Each link of a hand-moved arm is a rectangular steel tube welded to an upright pivot sleeve. The top of that joint is in tension and needs reinforcing.

Datum: the pivot's axis and the tube's top face.

- Sleeve: 304 stainless, 90 mm outside, rising 14 mm above the tube's top face. A cap that does not turn with the link sits over the sleeve, so nothing may stand higher than it.
- Tube: mild steel, 50 mm wide, 75 mm high, 4 mm wall, 6 mm corner radius; it butts against the sleeve.
- The worst moment at the joint is 770 N m, which pulls on the top face.
- Outdoors, wet, with road vibration.
- Two per arm, 60 a year.

Over the tube's 71 mm between wall centres, 770 N m makes a pull of about 11 kN at the top. The tab ties the tube's top wall to the part of the sleeve that stands above it, where the tube itself has no weld.

The tube's top is flat over only 38 mm. On a tab 40 mm wide, both side welds would fall on the rounded corners, where a plain fillet gets a throat of only about 1 mm. So it is 30 mm wide, and fillets of 3 mm throat, with legs of 4.2 mm, land on flat wall to within 0.2 mm. At 12 mm thick it stays 2 mm under the sleeve's rim. At 30 mm wide, its 360 mm² section sees 30 MPa even if it takes the whole pull. A 90 mm arc fits it to the sleeve, and it ends 66 mm from the axis. That gives about 73 mm of weld on the tube, or roughly 50 MPa at a 3 mm throat. The weld on the sleeve is shorter: 31 mm along the arc and 6 mm up each side, as far as the arc's bevel leaves the tab against the sleeve. The 2 mm step under the rim would leave a plain fillet along the arc a throat of only 1.4 mm, so the arc's top edge is bevelled 6 mm at 45° and the weld filled flush with the tab's top. With 3 mm of throat all along, it sees roughly 85 MPa, the highest of the three. The outer corners have 5 mm radii, so the weld runs round without a stop.

304 plate matches the sleeve. It is laser-cut, its bevel is milled, and then it is tumbled. After welding, the stainless is passivated with paste, kept off the mild steel; a bath would attack the tube.

CAD program (build123d, mm):

```python
"""Knuckle tab."""

from build123d import *

KNUCKLE_D = 90
TAB_W, TAB_T, TAB_REACH = 30, 12, 66  # the side welds land on the flat of the tube's top
ARC_BEVEL = 6  # at 45 degrees; the weld to the sleeve fills it flush
CUT = Mode.SUBTRACT


def circles(points, d):
    """Round holes in the sketch at hand."""
    with Locations(*points):
        Circle(d / 2, mode=CUT)


def window(x0, x1, y0, y1, r, mode=CUT):
    with Locations(((x0 + x1) / 2, (y0 + y1) / 2)):
        RectangleRounded(x1 - x0, y1 - y0, r, mode=mode)


with BuildPart() as piece:
    with BuildSketch():
        window(0, TAB_REACH, -TAB_W / 2, TAB_W / 2, 5, Mode.ADD)
        circles([(0, 0)], KNUCKLE_D)
    extrude(amount=TAB_T)
    with Locations((0, 0, TAB_T - ARC_BEVEL / 2)):
        Cone(KNUCKLE_D / 2, KNUCKLE_D / 2 + ARC_BEVEL, ARC_BEVEL, mode=CUT)

result = piece.part
```
